The top plate of an air-driven lift carries 35 kg, with its centre up to 50 mm off the middle, on M8 threads on a 100 mm square, and it also closes the cylinder below it. Taking the centre of its underside as datum, it sits on a 90 mm tube with a 40 mm bore, an O-ring sealing up to 47 mm across at 1 MPa, two 3 mm dowels standing up 4 mm at (0, ±36), and six M5 threads on a 28 mm radius that start 8 mm down, the first on the x axis. Nothing may stand above its top face, which may lie up to 20 mm over the tube, and 2,000 a year are wanted.

The load needs a flat top and the O-ring a smooth underside, so I mill the plate from 6061-T6 in two set-ups and anodise it clear. It is 120 mm square, which leaves 10 mm outside the M8 centres. At 8 mm thick, the M8 threads are one diameter long.

Six M5 × 20 screws go down into the tube. Their heads are 5 mm high and sit in counterbores 5.2 mm deep, which leaves 2.8 mm of plate under each. Air pushes the plate up with 1,735 N, or 289 N per screw. Round an 8.5 mm head that is 289 / (π × 8.5 × 2.8) = 4 MPa of shear. The screws still have 9.2 mm in the thread. The dowel holes are 3.1 mm, for an easy fit, and stop inside the plate so that the top stays closed there.

CAD program (OpenSCAD, mm):

```openscad
// Table.

$fn = 96;

EDGE = 0.3; // broken edges
LEAD = 0.5; // radius of the plate's upright corners
CARBIDE_POINT = 140;
M8 = [8, 1.25, 6.8];
M5_SEAT = [5.5, 9.5, 5.2];
DOWEL_SLIP = 3.1; // in the table
DOWEL_DRILLED = 5;
PLATE = 120;
TABLE_T = 8;
MOUNT_PITCH = 100;
TABLE_SCREW_R = 28;
TABLE_SCREWS = 6;
TABLE_DOWEL_R = 36;
SIDES = [-1, 1]; // toward -y, toward +y
eps = 0.01;

function polar(r, angle) = [r * cos(angle), r * sin(angle)];

function square(pitch) =
    [for (p = [[-1, -1], [1, -1], [1, 1], [-1, 1]]) p * pitch / 2];

MOUNTS = square(MOUNT_PITCH);
TUBE_SCREWS = [for (k = [0 : TABLE_SCREWS - 1]) polar(TABLE_SCREW_R, k * 360 / TABLE_SCREWS)];
TABLE_DOWELS = [for (side = SIDES) [0, side * TABLE_DOWEL_R]];

module above(points, z) {
    for (p = points) translate([p[0], p[1], z]) children();
}

module below(points, z = 0) {
    for (p = points) translate([p[0], p[1], z]) rotate([180, 0, 0]) children();
}

function point_length(d, angle = CARBIDE_POINT) = d / 2 / tan(angle / 2);

module flat_hole(d, depth, lead = 0) {
    translate([0, 0, -depth]) cylinder(r = d / 2, h = depth + eps);
    if (lead > 0) mouth(d, lead);
}

module mouth(d, lead = EDGE) {
    translate([0, 0, -lead - eps])
        cylinder(r1 = d / 2 - eps, r2 = d / 2 + lead + eps, h = lead + 2 * eps);
}

module drilled_hole(d, depth, angle = CARBIDE_POINT) {
    rotate_extrude()
        polygon([
            [0, -depth - point_length(d, angle)],
            [d / 2, -depth],
            [d / 2, eps],
            [0, eps]
        ]);
}

module screw_seat(seat, through) {
    flat_hole(seat[0], through + eps);
    flat_hole(seat[1], seat[2], EDGE);
}

module dowel_hole(d, angle = CARBIDE_POINT) {
    drilled_hole(d, DOWEL_DRILLED, angle);
    mouth(d);
}

module plate_blank(thickness) {
    difference() {
        hull()
            above(square(PLATE - 2 * LEAD), 0) {
                cylinder(r = LEAD - EDGE, h = thickness);
                translate([0, 0, EDGE]) cylinder(r = LEAD, h = thickness - 2 * EDGE);
            }
        above(MOUNTS, thickness) flat_hole(M8[0], thickness + eps, EDGE);
        below(MOUNTS) mouth(M8[0]);
    }
}

module table() {
    difference() {
        plate_blank(TABLE_T);
        above(TUBE_SCREWS, TABLE_T) screw_seat(M5_SEAT, TABLE_T);
        below(TABLE_DOWELS) dowel_hole(DOWEL_SLIP);
    }
}

table();
```
